Between a motor's terminal box and its sheet lid there is a gap to be sealed to IP44. Dimensions are from the lid's centre.

- Lid: flat underside, 242 × 172 mm inside its bends.
- Box rim: 244 × 174 mm outside; walls 4 mm, one short wall 9 mm.
- Four lid screws at ±84 and ±78 mm. Each goes into a column 14 mm wide that joins the long wall and reaches in to 71 mm. On each column a round stop, 9 mm across, holds the lid 2 mm above the rim.
- The lid comes off for wiring and goes back on many times; the seal should come away with it in one piece.
- Splashes, oil mist, moderate warmth.
- 1,200 a year.

The gap is fixed at 2 mm by metal stops, so the seal must fill it with little force on a thin lid. Closed-cell foam does this: 3 mm thick, squeezed by a third, and it takes up no water. It must be a nitrile-PVC foam, which stands oil mist; the common EPDM foam swells in oil. It is cut in one piece on a steel-rule die, so there are no joints at the corners.

The ring follows the lid's flat, 242 × 172 mm, and is 6 mm wide. About 3 mm of that bears on the 4 mm walls. The rest overhangs inward and gives the glue on the lid more area.

At the screws the ring widens into tabs that cover the columns with 1 mm to spare. Each has a 9.8 mm hole round its stop, so the foam cannot creep between stop and lid and hold the lid high. The seal then passes round the screw holes as well as round the box.

The part in build123d (millimetres):

```python
"""Lid gasket."""

from build123d import *

BOX_CORNER = 9
GASKET_T = 3
LID_STOP_D = 9
LID_W = 250
LID_L = 180
LID_T = 2
LID_RADIUS = 2
LID_SCREW_X = 84
LID_SCREW_Y = 78
COLUMN_W = 14


def outline(points, plane=Plane.XY):
    """A face through the points (u, v), or (u, v, radius of that corner)."""
    corners = [p[:2] for p in points]
    if sum(a[0] * b[1] - a[1] * b[0] for a, b in zip(corners, corners[1:] + corners[:1])) < 0:
        corners.reverse()
    with BuildSketch(plane) as sketch:
        Polygon(*corners, align=None)
        for u, v, radius in (p for p in points if len(p) == 3):
            fillet(sketch.vertices().sort_by_distance((u, v, 0))[0], radius)
    return sketch.sketch


def mirrored(half):
    return [*[(x, -y, *r) for x, y, *r in half], *reversed(half)]


LID_SCREWS = [(a * LID_SCREW_X, b * LID_SCREW_Y) for a, b in ((1, 1), (-1, 1), (-1, -1), (1, -1))]
LID_FLAT_W, LID_FLAT_L = LID_W - 2 * (LID_T + LID_RADIUS), LID_L - 2 * (LID_T + LID_RADIUS)


def lid_gasket_plan():
    x, y, tab = LID_FLAT_W / 2 - 6, LID_FLAT_L / 2 - 6, LID_SCREW_Y - COLUMN_W / 2 - 1
    near, far = LID_SCREW_X - COLUMN_W / 2 - 1, LID_SCREW_X + COLUMN_W / 2 + 1
    corner = [(x, y, 3), (far, y), (far, tab, 5), (near, tab, 5), (near, y)]
    opening = outline(mirrored([*corner, *[(-x, *rest) for x, *rest in reversed(corner)]]))
    with BuildSketch() as plan:
        RectangleRounded(LID_FLAT_W, LID_FLAT_L, BOX_CORNER - 1)
        add(opening, mode=Mode.SUBTRACT)
        with Locations(*LID_SCREWS):
            Circle(LID_STOP_D / 2 + 0.4, mode=Mode.SUBTRACT)
    return plan.sketch


with BuildPart() as gasket:
    extrude(lid_gasket_plan(), amount=GASKET_T)

result = gasket.part
```
